The main lifting shaft of a forging manipulator lies in split bearings, so that it can be lowered in and its bronze shells changed in place. This is the upper half of one bearing.

Datum: the shaft's centre; the joint with the lower half is the level plane through it.
- Upper shell: 230 mm outside diameter, 136 mm long over two end rims of 256 mm diameter and 8 mm thickness.
- An 8 mm peg at the shell's top, 30 mm off the middle along the shaft, keeps the shell from turning and stands 18 mm into the cap.
- A 10 mm hole at the shell's top, in the middle, lets grease through.
- The lower half has M24 threads 165 mm ahead of and behind the centre.
- A lifting arm turns 1 mm beyond one end of the shell.
- Worst load 230 kN, level, along the joint; in normal work the shaft is pressed down.
- Grease must reach the shaft from above.
- 24 a year, in heat and scale.

At 24 a year a pattern pays, and a round boss with two ears is awkward to cut from plate. The cap is sand-cast in steel, with 1.5° of draft from its middle plane and, in that plane, 4 mm of stock on the joint face and bolt seats. At the ends of the boss the joint face has 2 mm.

The boss has a radius of 170 mm, which leaves 55 mm of metal over the shell. Level with the shell's ends it would lie 1 mm from the arm. That is too near for a face left as cast, which can stand 1 to 2 mm proud and rub. So the boss is 130 mm wide, 3 mm inside each end of the shell and 4 mm from the arm. The ears are 115 mm high and seat the bolt heads beside the boss. The shaft doesn't hang from the bolts, but the level load bears on both halves alike: it pushes the cap along the joint with 115 kN and lifts it with about 230 / π = 73 kN. Two M24 bolts tightened to 150 kN each keep the joint shut. At a friction of 0.15 they hold only 0.15 × (300 − 73) = 34 kN along it, and their 26 mm holes would let the cap slip 1 mm off the common bore.

So each ear has a hardened 20 × 50 mm dowel, half in the cap and half in the lower half, fitted before the bore is cut. They lie 165 mm ahead of and behind the centre and 36 mm off the middle, both on the peg's side, so that the cap can't go on turned round. The two carry the 115 kN at 183 MPa in shear, or at 366 MPa if one bears first; hardened steel stands either. They are tight in the lower half and have 0.1 mm of play in the cap, which still lifts off for a change of shells. Both pairs of holes are bored to a position of 0.04 mm. The designer of the lower half is asked for its pair, 20 mm wide and 27 mm deep, and for a boss of 130 mm there too, as the arm passes both halves.

The bore is cut with the lower half bolted on, so the two form one true circle. Recesses at both ends, cast 262 mm wide, clear the shell's rims. An M10 thread on top leads grease down to the shell, and a blind 8 mm hole takes the peg.

CAD program (build123d, mm):

```python
"""Pillow cap, about the shaft's centre: X ahead, Y up, Z along the shaft."""

from functools import cache
from math import cos, radians, sin, tan
from build123d import *

SIDES = (-1, 1)  # both ways from the middle
DRAFT = 1.5  # sand castings
PITCH = {6: 1, 8: 1.25, 10: 1.5, 12: 1.75, 16: 2, 20: 2.5, 22: 1.5, 24: 3, 30: 3.5, 33: 2, 42: 3, 48: 3, 56: 3, 60: 2, 64: 3}
CLEAR = {6: 6.6, 8: 9, 10: 11, 12: 13.5, 16: 17.5, 20: 22, 24: 26, 30: 33, 48: 50}  # clearance holes, ISO 273
GREASE = 10
GREASE_WELL = 20
SHAFT_D = 200
PILLOW_W = 136
PILLOW_BODY = 120
PILLOW_BOSS = 170
PILLOW_BOSS_W = 130  # its ends stay as cast, so they keep 3 inside the shell's, clear of the arm
SLEEVE_D = 230
PILLOW_FRONT = 205
PILLOW_EAR = 115
PILLOW_BOLT = 165
STOCK = 4  # machining allowance of the castings
BUSH_RIM = 256
SHELL_PEG = 30
PEG_D = 8
PEG_IN = 18
CAP_DOWEL_D = 20  # hardened; they hold the cap along the joint
CAP_DOWEL_L = 50
CAP_DOWEL_Z = 36  # both on the peg's side, so that the cap goes on one way only
CAP_DOWEL_FIT = 0.1  # they are tight in the lower half and have this play in the cap


def polar(radius, angle, about=(0, 0)):
    return about[0] + radius * cos(radians(angle)), about[1] + radius * sin(radians(angle))


def outline(*corners):
    """A face through corners (x, y), or (x, y, radius) where they are rounded."""
    with BuildSketch() as sketch:
        Polygon(*[corner[:2] for corner in corners], align=None)
        for corner in corners:
            if len(corner) > 2:
                fillet(sketch.vertices().sort_by_distance((*corner[:2], 0))[0], corner[2])
    return sketch.sketch


def both_ways(*corners):
    """A face that is symmetric about Y, from the corners of its right half."""
    return outline(*corners, *[(-c[0], *c[1:]) for c in reversed(corners) if c[0]])


def turned(*corners, mode=Mode.ADD):
    """Revolves corners (diameter, z) about Z."""
    revolve(Plane.XZ * outline(*[(c[0] / 2, *c[1:]) for c in corners]), Axis.Z, mode=mode)


def block(x0, x1, y0, y1, z0, z1, mode=Mode.ADD):
    with Locations(((x0 + x1) / 2, (y0 + y1) / 2, (z0 + z1) / 2)):
        Box(abs(x1 - x0), abs(y1 - y0), abs(z1 - z0), mode=mode)


def holes(diameter, points=((0, 0),)):
    """Through holes along Z."""
    with Locations(*points):
        Hole(diameter / 2)


def facing(point, way, x_way=None):
    """A place whose Z points that way."""
    return Location(Plane(origin=point, z_dir=way, x_dir=x_way))


def bored(diameter, depth, places):
    """Flat-ended holes that go in against the Z of their places."""
    with Locations(*places):
        Cylinder(diameter / 2, depth, align=(Align.CENTER, Align.CENTER, Align.MAX), mode=Mode.SUBTRACT)


def drilled(diameter, depth, places):
    """Blind holes that end in the drill's point."""
    point = diameter / 2 / tan(radians(59))
    bored(diameter, depth, places)
    with Locations(*[place * Pos(0, 0, -depth - point / 2) for place in places]):
        Cone(0, diameter / 2, point, mode=Mode.SUBTRACT)


def radial(radius, angle):
    return facing((*polar(radius, angle), 0), (*polar(1, angle), 0))


def grease_way(depth, places, sunk=0):
    """A passage with the thread of a nipple, which may lie sunk in a well."""
    if sunk:
        drilled(GREASE_WELL, sunk, places)
    drilled(GREASE - PITCH[GREASE], depth, places)
    bored(GREASE, sunk + 15, places)


def drafted(face, thickness):
    """A cast slab, parted in its middle plane."""
    extrude(face, thickness / 2, taper=DRAFT)
    mirror(about=Plane.XY)


PEG_SEAT = facing((0, SLEEVE_D / 2 + PEG_IN, SHELL_PEG), (0, -1, 0))  # the peg that keeps a shell in its place


def pillow_boss():
    for way in SIDES:
        turned((0, 0), (2 * PILLOW_BOSS, 0), (2 * PILLOW_BOSS - 4, way * PILLOW_BOSS_W / 2), (0, way * PILLOW_BOSS_W / 2))


@cache
def pillow_cap_casting():
    with BuildPart() as casting:
        drafted(both_ways((PILLOW_FRONT, -STOCK), (PILLOW_FRONT, PILLOW_EAR + STOCK, 10)), PILLOW_BODY)
        with BuildPart():
            pillow_boss()
            split(bisect_by=Plane.XZ.offset(STOCK / 2), keep=Keep.BOTTOM)
        for s in SIDES:  # room for the rims of the bush
            turned((0, s * (PILLOW_BODY / 2 - 2)), (BUSH_RIM + 6, s * (PILLOW_BODY / 2 - 2)), (BUSH_RIM + 8, s * PILLOW_W / 2), (0, s * PILLOW_W / 2), mode=Mode.SUBTRACT)
    return casting.part


@cache
def make_pillow_cap():
    with BuildPart() as cap:
        add(pillow_cap_casting())
        split(bisect_by=Plane.XZ, keep=Keep.BOTTOM)
        holes(SLEEVE_D)
        for s in SIDES:  # seats of the bolts' heads
            block(s * (PILLOW_BOLT - 30), s * 2 * PILLOW_BOLT, PILLOW_EAR, 2 * PILLOW_EAR, -PILLOW_W, PILLOW_W, Mode.SUBTRACT)
        bored(CLEAR[24], PILLOW_EAR, [facing((s * PILLOW_BOLT, PILLOW_EAR, 0), (0, 1, 0)) for s in SIDES])
        grease_way(PILLOW_BOSS - SHAFT_D / 2, [radial(PILLOW_BOSS, 90)])
        drilled(PEG_D, PEG_IN + 3, [PEG_SEAT * Pos(0, 0, PEG_IN + 1)])
        drilled(CAP_DOWEL_D + CAP_DOWEL_FIT, CAP_DOWEL_L / 2 + 2, [facing((s * PILLOW_BOLT, 0, CAP_DOWEL_Z), (0, -1, 0)) for s in SIDES])
    return cap.part


result = make_pillow_cap()
```
